In a small vise the moving jaw is carried by a single bar, which keeps it upright and stops it turning with the screw. Lengths are from the bar's jaw end.

- Moving jaw: socket 12.2 mm wide and 22.2 mm high with 1 mm corner radii, holding the first 30 mm. An M6 × 16 screw from below, 9 mm from the end, reaches 10 mm into the bar and pulls it down.
- Body: a passage of the same section, from 71.5 to 135.5 mm with the jaws shut. The bar slides in it with 0.1 to 0.4 mm of play and must fill it up to 80 mm of opening.
- Moments at full grip: 192 N m upright, with 100 N m sideways when work is off centre.
- Filings and damp; the user oils it.
- 5,000 a year, at a low price.

A 12 × 22 mm drawn flat fits both openings with 0.2 mm of play, so nothing needs grinding. Its 1.5 mm edge radii clear the 1 mm corners of the openings.

Strength settles the steel. Upright, 192 N m over 948 mm³ is 203 MPa; the sideways 100 N m over 518 mm³ adds 193 MPa. Cold-drawn C45 yields at about 500 MPa, so it serves unhardened. Full grip at the very ends of the jaws would use up that margin.

The passage ends at 135.5 mm, and 80 mm of travel takes that to 215.5 mm. I saw the bar at 218 mm and chamfer the tail 2 mm, which also leads it into the body at assembly.

The screw's hole is drilled 5 mm right through and tapped M6 for 13 mm from below, so the screw can't bottom. The finish is oil, as paint or plating would eat into the play.

CAD program (CadQuery, mm):

```python
"""Guide bar."""

import cadquery as cq

BAR_W = 12
BAR_H = 22
BAR_L = 218
BAR_R = 1.5
BAR_CHAMFER = 2
BAR_SCREW_D = 6
BAR_SCREW_AT = 9
BAR_TAP_DRILL, BAR_TAP_DEPTH = 5, 13

rounded = (
    cq.Workplane("XY")
    .box(BAR_L, BAR_W, BAR_H, centered=(False, True, True))
    .edges("|X")
    .fillet(BAR_R)
)

bar = (
    cq.Workplane("XY")
    .box(BAR_L, BAR_W, BAR_H, centered=(False, True, True))
    .faces(">X")
    .edges()
    .chamfer(BAR_CHAMFER)
    .intersect(rounded)
    .faces("<Z")
    .workplane(origin=(BAR_SCREW_AT, 0, -BAR_H / 2))
    .cboreHole(BAR_TAP_DRILL, BAR_SCREW_D, BAR_TAP_DEPTH)
)

result = bar
```
